This part ties a toothed belt to the carriage it pulls. Two axes per machine use it, so we need 600 a year.

Datum: middle of the clamp along the belt (x), the pulley axes' centre line (y), the bed's floor (z). The belt is 15 mm wide, z 1.5 to 16.5, with 3 mm pitch. Its land between the teeth is at y 9.15 and its back at y 10.4. The teeth point inward, 1.15 high and 1.8 wide. The returning run has its tooth tips at y -8.

The carriage's underside is at z 23, with holes for M3 screws at x ±4, y 2. A flat jaw plate will press on the belt's back; its M3 clearance holes are at x ±9.5, z 20. Pulley flanges limit the length to x ±18. An 8 mm inductive switch, with its face at z 0.7 and its middle at y 2, must see the clamp's foot; it senses all metals up to 2 mm.

The belt pulls up to 130 N in both directions.

The pull reverses at every stop, so any slack between belt and clamp becomes lost motion. I mill the clamp from 6061 bar, with grooves that take the belt's own teeth.

The 27 mm length holds nine grooves, so 130 N is about 14 N a tooth. Each groove is 1.6 mm wide for a 1.8 mm tooth and grips it without play. The face for the jaw lies at y 10.1, 0.3 mm inside the belt's back, so the screwed-down jaw squeezes the belt before it meets metal.

The foot, at z 1.5, passes 0.8 mm above the switch and serves as its target. At y -4 the body stays 4 mm clear of the returning teeth. Two M3 threads in the top hold it to the carriage, and two above the belt take the jaw. All are 6.5 mm deep.

The model, in CadQuery:

```python
"""Belt clamp. Its grooves take the belt's teeth; the jaw closes over the belt's back."""

import math
import cadquery as cq

UP = (0, 0, 1)
RIGHT = (1, 0, 0)
BACK = (0, 1, 0)

PITCH = {2.5: 0.45, 3: 0.5, 4: 0.7, 5: 0.8, 6: 1, 8: 1.25}
SEAT_H = 10
DECK_H = SEAT_H + 13  # the carriage's underside
BELT_PITCH = 3
PULLEY_R = 9.15
BELT_BACK = 1.25
BELT_TOOTH = 1.15
BELT_LOW, BELT_W = 1.5, 15
CLAMP_HALF, CLAMP_LINE = 13.5, 2
BELT_SQUEEZE, GROOVE_W = 0.3, 1.6  # the jaw squeezes the belt's back, and each groove a tooth that is 1.8 wide
CLAMP_BACK = PULLEY_R + BELT_BACK - BELT_SQUEEZE
CLAMP_SCREWS = [(x, CLAMP_LINE, DECK_H) for x in (-4, 4)]
JAW_SCREWS = [(x, CLAMP_BACK, 20) for x in (-9.5, 9.5)]


def tap(body, points, way, size, depth):
    """A blind thread, with the tap drill's hole running on beyond it."""
    core, deeper = round(size - PITCH[size], 2), depth + 2 * PITCH[size]
    point = core / 2 / math.tan(math.radians(140 / 2))
    tool = (
        cq.Workplane("XZ")
        .polyline([
            (0, 0),
            (size / 2, 0),
            (size / 2, -depth),
            (core / 2, -depth),
            (core / 2, -deeper),
            (0, -deeper - point),
        ])
        .close()
        .revolve(360, (0, 0), (0, 1))
        .val()
    )
    for p in points:
        place = cq.Plane(origin=p, xDir=RIGHT, normal=way).location
        body = body.cut(cq.Workplane(obj=tool.moved(place)))
    return body


back, top = CLAMP_BACK, BELT_LOW + BELT_W + 0.2

part = cq.Workplane("XY", origin=(0, -4, BELT_LOW)).box(
    2 * CLAMP_HALF, back + 4, DECK_H - BELT_LOW, centered=(True, False, False)
)
belt = cq.Workplane("XY", origin=(0, PULLEY_R, BELT_LOW)).box(
    2 * CLAMP_HALF, back - PULLEY_R, top - BELT_LOW, centered=(True, False, False)
)
grooves = (
    cq.Workplane("XZ", origin=(0, back, 0))
    .pushPoints([(k * BELT_PITCH, top - 9) for k in range(-4, 5)])
    .slot2D(20, GROOVE_W, 90)
    .extrude(back - (PULLEY_R - BELT_TOOTH - 0.1))
)
part = part.cut(belt).cut(grooves)
part = tap(part, CLAMP_SCREWS, UP, 3, 6.5)
part = tap(part, JAW_SCREWS, BACK, 3, 6.5)

result = part
```
